Beside the headstock of a balancing machine, a guard encloses the turning drive shaft. This bracket carries the guard from the headstock's wall. Distances run from the front face of its mounting plate, and depths down from the guard's underside.

- **Mounting plate:** 136 wide, 66 high and 10 thick, with its top edge level with the guard's underside. The bracket is welded to it. Two M8 cap screws, 35 either side of the middle and 45 deep, hold the plate to the wall and are driven from the front.
- **Guard:** a flat-bottomed trough 124 wide, from 38 to 328. Two M8 screws with nuts hold it on the centre line at 120 and 240.
- **Room below:** a removable cover on the wall begins 100 deep.
- **Load:** someone leaning on the guard's far end with 300 N.

It stands in a dry workshop with metal dust, where a crane lowers rotors nearby. We make 40 a year.

The bracket is a cantilever with a flat top, loaded at its far end. I fold it from 4 mm S235 as a channel that is open below: stiff, cut by laser, and welded to its plate in one go.

- **Top:** 128 wide, with a flat of 112 between its bends, so the trough rests on it over nearly its whole width. The plate stands out 4 on each side and takes the weld.
- **Legs:** 66 deep at the root, the plate's full height, and tapered to 26 at the tip, where little bending is left. The root sees 300 x 328 = 98 N m, which on its 9100 mm³ is 11 MPa. At the first guard screw, 62 N m on 5100 mm³ gives 12 MPa, so the taper follows the load.
- **Open underside:** a key reaches the plate's two screws straight from the front, and fingers reach the guard's nuts.
- **Length:** 290 carries the trough past its second screw and leaves only its last 38 overhanging.
- **Holes:** 9 mm for M8, at 120 and 240.

The model, in CadQuery:

```python
"""Guard bracket."""

import cadquery as cq

HEAD_L = 490
GUARD_HALF = 62
GUARD_SCREW_XS = (620, 740)
BRACKET_L, BRACKET_T, BRACKET_ROOT_H, BRACKET_TIP_H, BRACKET_PLATE_T = 290, 4, 66, 26, 10
CLEAR = {3: 3.4, 4: 4.5, 5: 5.5, 6: 6.6, 8: 9, 10: 11, 12: 13.5, 16: 17.5}

width = 2 * GUARD_HALF + 4

# Tapered side view, with the outside of the bends rounded
bracket = (
    cq.Workplane("XZ")
    .polyline([(0, 0), (BRACKET_L, 0), (BRACKET_L, -BRACKET_TIP_H), (0, -BRACKET_ROOT_H)])
    .close()
    .extrude(width / 2, both=True)
    .edges("|X and >Z")
    .fillet(2 * BRACKET_T)
)

# Space between the legs
inside = (
    cq.Workplane("XY", origin=(0, 0, -BRACKET_ROOT_H))
    .box(
        BRACKET_L,
        width - 2 * BRACKET_T,
        BRACKET_ROOT_H - BRACKET_T,
        centered=(False, True, False),
    )
    .edges("|X and >Z")
    .fillet(BRACKET_T)
)
bracket = bracket.cut(inside)

# Guard screw holes through the web
bracket = (
    bracket.faces(">Z")
    .workplane(origin=(0, 0, 0))
    .pushPoints([(x - HEAD_L - BRACKET_PLATE_T, 0) for x in GUARD_SCREW_XS])
    .hole(CLEAR[8])
)

result = bracket
```
